- Job: the lower side edge of a delivery robot's body, 100 mm above the footway, where shoes and ankles meet it.
- Datum: the edge's inner upper corner line, at its low end; x along, y outwards, z up. Room: y 0 to 30, z 0 to -30.
- Corner fittings close both ends, at x = 0 and x = 1,140. Each has a 9 mm hole at y 15, z -15, and two lugs 7.9 mm wide and 2.5 mm long. The lugs are centred 15 mm along the inner and upper faces and lie 0.5 to 5.5 mm below them.
- An upright laps the inner face at x = 720, with a 6.6 mm hole at z -15.
- A side panel's fixing block stands on the upper face at x = 570, y 15.
- Load: knocks and panel weight, no cargo.
- Rain, grit and spray. 20 a year.

People walk into this edge, so its outside is a 30 mm quarter-round with no corner to catch a leg. Both inner faces have to take fixings, and the fittings' lugs need slots 15 mm from the corner. A stock slotted profile in 6063-T6 gives both, and 20 pieces a year would never pay for a die of our own.

The bar is sawn to 1,140 mm. Its 6.8 mm core lies at 15/15 mm, right behind the fittings' holes, so it is tapped M8 for 24 mm at each end and needs no insert. The same slots that clock the fittings take a sliding nut for the upright and the panel's block. Neither position needs a drilled hole, and both can be adjusted at assembly. Hollow cells keep the bar light. Anodising protects it from grit and spray; the threads are masked.

CAD program (CadQuery, mm):

```python
"""Sill, drawn standing on its low end: z here runs along the bar (the brief's x), x points down and y outwards."""

import math

import cadquery as cq

LENGTH = 1200
PROFILE = 30  # 30-series slotted profile, slot 8, with a 6.8 core for M8
HALF = PROFILE / 2
SLOT = [(4.1, 0), (4.1, 2), (8.25, 2), (8.25, 5.2), (4.4, 9)]  # half width, depth
CORE_D, CORE_THREAD, CORE_TAP_DEPTH = 6.8, 8, 24
IN_X = LENGTH / 2 - PROFILE


def t_slot(mouth, inward):
    """The slot that opens at the point mouth and runs in along inward."""
    (x, y), (i, j) = mouth, inward
    return [(x + i * d - j * w, y + j * d + i * w) for w, d in SLOT + [(-w, d) for w, d in SLOT[::-1]]]


def round_bar(length):
    """Quarter-round profile with its inner corner at the origin."""
    cell = [(10.8, 20.3), (6.2, 25.1), (1.8, 25.1), (1.8, 28.2), (9, 26.8), (14.6, 24.2), (19.3, 20.6), (18.6, 19.9), (15, 21), (12.4, 20.5)]
    slots = [((0, HALF), (1, 0)), ((HALF, 0), (0, 1))]
    middle = PROFILE * math.sqrt(0.5)
    bar = (
        cq.Workplane("XY")
        .lineTo(PROFILE, 0)
        .threePointArc((middle, middle), (0, PROFILE))
        .close()
        .extrude(length)
    )
    for points in [cell, [(v, u) for u, v in cell]] + [t_slot(*slot) for slot in slots]:
        bar = bar.cut(cq.Workplane("XY").polyline(points).close().extrude(length))
    return bar.faces(">Z").workplane(origin=(HALF, HALF, length)).hole(CORE_D)


length = 2 * IN_X

result = (
    round_bar(length)
    .faces(">Z")
    .workplane(origin=(HALF, HALF, length))
    .hole(CORE_THREAD, CORE_TAP_DEPTH)
    .faces("<Z")
    .workplane(origin=(HALF, HALF, 0))
    .hole(CORE_THREAD, CORE_TAP_DEPTH)
)
```
